- Open-topped box at the back of a 1U rack console. It holds two circuit boards and a mains supply and presents all connectors.
- Datum: x from mid-plane, y back from the front faces of the console's rack ears, z up from the ears' lower edge. The ears are 1.9 thick, so the rack's posts start at y 1.9.
- Stands on side channels at z 2.3, x beyond ±206.5; their screws are at x ±212.5, y 460 and 590.
- Support rails slide past outside, inner faces at x ±219.9. Drawer slides reach in to y 528, between x ±203.4 and ±216.1.
- Rear face at y 606, top under z 41.3.
- Connector centres (x, z): eight 15-pin sockets from x -193 at 35.2 pitch, z 14.2; two more at x 88.6, z 14.2 and 31.8; USB at x 114 and 131.3, z 11.5; mini-DIN above them, z 32.
- Snap-in inlet 20.2 x 27.6 at (195.7, 22.5) and rocker 8.2 x 19.2 at (167.6, 22.5), both made for a 1.4 panel.
- 230 V inside; must be earthed.
- 3,000 a year.

Two catalogue parts that clip into a 1.4 mm panel set the sheet. Steel of 1.21 mm with 0.07 mm of powder coat on each face makes 1.35 mm.

Floor, sides and rear wall are one laser-cut blank, bent up. The sides stand at x ±219.5, which leaves 0.4 mm to the support rails outside and 2.2 mm to the slides inside. They stop 1.2 mm short of the rear wall, so the corners need no weld and the wall stays flat over its full 439 mm for the connectors.

The D-shaped openings are 20.4 x 10.6 mm, larger than the sockets' own shells, so that a plug's shell can enter around them. The lower board sits on clinched standoffs in 4.2 mm holes. Screws for the supply, the cover and a cable post are countersunk. Two stud holes and one M4 clinch-nut hole serve the earth wires and an outside earth screw, and their metal is masked from the coat. So are the three countersinks for the cover's screws, whose toothed heads bite into the bare steel and earth the cover.

The part in FreeCAD (millimetres):

```python
"""Rear box."""

import math

import FreeCAD as App
import Part
from FreeCAD import Vector

SIDES = (1, -1)

T = 1.21
T_CHANNEL = 1.52
RADIUS = 1.2
BEND = T + RADIUS
T_BOARD = 1.6
CLINCH_HOLE = 4.2
CLINCH_M4_HOLE = 5.4
STUD_HOLE = 4
DEPTH = 606
BOTTOM = 0.8
TOP = 42.8
BOX_X, BOX_Y, BOX_Z = 219.5, 448, BOTTOM + T_CHANNEL  # the rear rails slide between its walls and the channels
BOX_FLOOR, REAR = BOX_Z + T, DEPTH - T
BOX_TOP = TOP - T_CHANNEL - 0.1

# Places on the floor are (x, y), places on the rear wall are (x, z)
BOX_SCREWS = [(s * 212.5, y) for s in SIDES for y in (460, 590)]
COVER_SCREWS = [(x, 36.5) for x in (-176, 0, 176)]
SUPPLY_AT = (80, 479)
SUPPLY_SCREWS = [(SUPPLY_AT[0] + x, SUPPLY_AT[1] + 25.5) for x in (11.5, 66.5)]
SWITCH_Z, STACK = BOX_Z + 4, 16
UPPER_Z = SWITCH_Z + T_BOARD + STACK
SWITCH_HOLES = [(-195, 515), (-70, 515), (60, 515), (136.5, 550), (-175.4, 578), (-34.6, 578)]
STACK_HOLES = [(75.5, 578), (136.5, 578)]
PORT_PITCH, CONSOLE_X, JACK_PITCH, SOCKET_RISE = 35.2, 88.6, 25, 6.3  # DE-15
PORT_X = [CONSOLE_X - PORT_PITCH * (8 - i) for i in range(8)]
USB_X, USB_RISE, PS2_RISE = (114, 131.3), 3.6, 6.5
SOCKETS = [
    (x, z + T_BOARD + SOCKET_RISE)
    for x, z in [*[(x, SWITCH_Z) for x in (*PORT_X, CONSOLE_X)], (CONSOLE_X, UPPER_Z)]
]
JACK_SCREWS = [(x + s * JACK_PITCH / 2, z) for x, z in SOCKETS for s in SIDES]
USB_SOCKETS = [(x, SWITCH_Z + T_BOARD + USB_RISE) for x in USB_X]
PS2_SOCKETS = [(x, UPPER_Z + T_BOARD + PS2_RISE) for x in USB_X]
INLET, INLET_HOLE = (195.7, 22.5), (20.2, 27.6)
ROCKER, ROCKER_HOLE = (167.6, 22.5), (8.2, 19.2)
EARTH = (149.4, 24)
BOX_STUDS = [(x, 560) for x in (172, 158)]
PIVOT_SCREW = (-170, 458)
CLAMP_STAND = (-177, 489)

X, Y, Z = Vector(1, 0, 0), Vector(0, 1, 0), Vector(0, 0, 1)


def block(x, y, z):
    """A box between three pairs of bounds."""
    size = [b - a for a, b in (x, y, z)]
    return Part.makeBox(*size, Vector(x[0], y[0], z[0]))


def edges_along(solid, axis):
    """The straight edges parallel to an axis."""
    return [e for e in solid.Edges if abs(e.tangentAt(e.FirstParameter).dot(axis)) > 0.999]


def trough(x, y, z, r):
    """A block with its two lower side edges rounded."""
    solid = block(x, y, z)
    edges = [e for e in edges_along(solid, Y) if e.CenterOfMass.z < z[0] + 0.01]
    return solid.makeFillet(r, edges)


def heel(x, y, z, r):
    """A block with its lower rear edge rounded."""
    solid = block(x, y, z)
    edges = [
        e
        for e in edges_along(solid, X)
        if e.CenterOfMass.z < z[0] + 0.01 and e.CenterOfMass.y > y[1] - 0.01
    ]
    return solid.makeFillet(r, edges)


def on_rear(points):
    """Places on the outside of the rear wall."""
    return [Vector(x, DEPTH, z) for x, z in points]


def on_floor(points):
    """Places on the underside of the floor."""
    return [Vector(x, y, BOX_Z) for x, y in points]


def holes(places, d, axis):
    """Round cutters through the sheet that starts at the places."""
    return [Part.makeCylinder(d / 2, 2, p, axis) for p in places]


def seats(places, axis):
    """Cutters for countersunk screws, 3.4 through and 5 over the 90 degree head."""
    return [
        Part.makeCylinder(3.4 / 2, 3, p, axis).fuse(Part.makeCone(5 / 2, 0, 5 / 2, p, axis))
        for p in places
    ]


def opening(at, corners, r):
    """A cutter through the rear wall with rounded corners."""
    points = on_rear([(at[0] + x, at[1] + z) for x, z in corners])
    solid = Part.Face(Part.makePolygon(points + points[:1])).extrude(Vector(0, -2, 0))
    return solid.makeFillet(r, edges_along(solid, Y))


def window(at, w, h):
    """A rectangular opening around its centre."""
    corners = [(-w / 2, -h / 2), (w / 2, -h / 2), (w / 2, h / 2), (-w / 2, h / 2)]
    return opening(at, corners, 0.6)


# Floor and side walls
sides = trough((-BOX_X, BOX_X), (BOX_Y, DEPTH - BEND), (BOX_Z, 38), BEND).cut(
    trough((T - BOX_X, BOX_X - T), (BOX_Y, DEPTH - BEND), (BOX_FLOOR, 38), RADIUS)
)

# Floor and rear wall
back = heel((BEND - BOX_X, BOX_X - BEND), (BOX_Y, DEPTH), (BOX_Z, BOX_TOP), BEND).cut(
    heel((BEND - BOX_X, BOX_X - BEND), (BOX_Y, REAR), (BOX_FLOOR, BOX_TOP), RADIUS)
)

box = sides.fuse(back).fuse(block((-BOX_X, BOX_X), (REAR, DEPTH), (BOX_Z + 4, BOX_TOP)))
box = box.removeSplitter()

# Openings in the rear wall
top = 20.4 / 2  # clears the shell of a DE-15 plug
bottom = top - 10.6 / math.tan(math.radians(80))
dee = [(-bottom, -10.6 / 2), (bottom, -10.6 / 2), (top, 10.6 / 2), (-top, 10.6 / 2)]
dees = [opening(at, dee, 10.6 / 4) for at in SOCKETS]
windows = [window(INLET, *INLET_HOLE), window(ROCKER, *ROCKER_HOLE)]
windows += [window(at, 15.2, 7.6) for at in USB_SOCKETS]
box = box.cut(
    dees
    + windows
    + holes(on_rear(PS2_SOCKETS), 11.5, -Y)
    + holes(on_rear(JACK_SCREWS), 3.5, -Y)
    + holes(on_rear([EARTH]), CLINCH_M4_HOLE, -Y)
)

# Holes in the floor
box = box.cut(
    holes(on_floor(BOX_STUDS), STUD_HOLE, Z)
    + holes(on_floor(BOX_SCREWS + SWITCH_HOLES + STACK_HOLES + [CLAMP_STAND]), CLINCH_HOLE, Z)
)

# Seats for small-head flush M3 screws
box = box.cut(
    seats(on_rear(COVER_SCREWS), -Y) + seats(on_floor(SUPPLY_SCREWS + [PIVOT_SCREW]), Z)
)

result = box
Part.show(result)
```
